A toy's thumb-pushed water cylinder needs an end piece that closes the barrel, guides the rod and ends its stroke both ways.

All sizes run from the barrel's mouth. The barrel is 16 mm outside with a 13.5 mm bore. Two opposite barbs, 0.55 mm proud and 3.6 mm wide, begin 3.6 mm back from the mouth and slope down toward it over 2.2 mm. The rod's stem is 10.2 mm across, made of crossed ribs. A disc of 13.4 mm on the rod must be stopped 8 mm outside the mouth. The piston is a 10 mm flange on the rod's inner end with a rubber cap stretched over it, 13.1 mm across at its back. The cap's back must be stopped at the mouth when the rod is drawn out; the returning water pushes it there with about 3 N.

A clench pushes the disc home with up to 72 N, and not always quite straight. The child assembles it by hand, once, over the rod's inner end, before the rubber cap goes on. 100,000 a year.

The barbs invite a snap fit, so the collar is a cap with a sleeve 5.6 mm deep and a window on each side. It is pushed on until the barbs spring into the windows. ABS is stiff enough to hold there, and the mould needs just one small slide for each window.

The thumb pushes a ring outside the barrel, so the rod wants to tilt. A tube on the cap's floor lengthens the guide to 8 mm. Its bore has 0.6° of draft and leaves about 0.2 to 0.35 mm of play on the stem.

The tube's end is also the inner stop. The rod's disc lands there on about 56 mm², so 72 N gives only 1.3 MPa. In the other direction the back of the rubber cap meets the floor round the hole, since it is wider than the hole. It lands on about 47 mm², so the water's 3 N gives less than 0.1 MPa. The rod's flange is narrower than the hole, so only the rubber holds a harder pull on the ring. Both stops come with the guide and add no piece. Two ears make the collar 22 mm long across the barrel.

The part in OpenSCAD (millimetres):

```openscad
// Thumb collar.

$fn = 96;

WALL = 1.6;
DRAFT = 1.0;  // on the walls, except the guide's bore
PLAY = 0.25;  // the stem in its guide, on the diameter, about halfway along
LARGE_BORE = 13.5;
BARREL_WALL = 1.25;
COLLAR_END = 2.0;
COLLAR_DEPTH = 5.6;
COLLAR_WALL = 1.4;
LUG_BACK = 3.6;
LUG_LENGTH = 2.2;
THUMB_STEM = 10.2;
THUMB_GUIDE = 8;

bore = LARGE_BORE;
ears = 11;
rod = THUMB_STEM;
guide = THUMB_GUIDE;

inside = bore + 2 * BARREL_WALL + 0.4;

// Stands the XY plane up to face along +x.
module front() {
    rotate([90, 0, 90]) children();
}

// A disc's extrusion that narrows from start to end by the draft.
module round_prism(d, start, end, draft = DRAFT) {
    h = end - start;
    translate([0, 0, start])
        cylinder(h = h, d1 = d, d2 = d - 2 * h * tan(draft));
}

// The same for a rectangle, half_x by half_y from its centre, with round corners.
module rect_prism(half_x, half_y, radius, start, end, draft = DRAFT) {
    h = end - start;
    hull()
        for (x = [-1, 1], y = [-1, 1])
            translate([x * (half_x - radius), y * (half_y - radius), start])
                cylinder(h = h, r1 = radius, r2 = radius - h * tan(draft));
}

module collar_windows() {
    for (way = [0, 1])
        mirror([0, 0, way])
            translate([-LUG_BACK - 0.05, -2.1, bore / 2])
                cube([LUG_LENGTH + 0.4, 4.2, 30]);
}

difference() {
    front() {
        round_prism(inside + 2 * COLLAR_WALL + 0.2, -COLLAR_DEPTH, COLLAR_END);
        rect_prism(3.6, ears, 1, -COLLAR_DEPTH, COLLAR_END - 0.6);
        round_prism(rod + PLAY + 2 * WALL + 0.2, COLLAR_END - 0.1, guide);
    }
    front() {
        round_prism(inside, -COLLAR_DEPTH - 0.05, 0);
        round_prism(rod + PLAY + 0.1, -0.1, guide + 0.1, 0.6);
    }
    collar_windows();
}
```
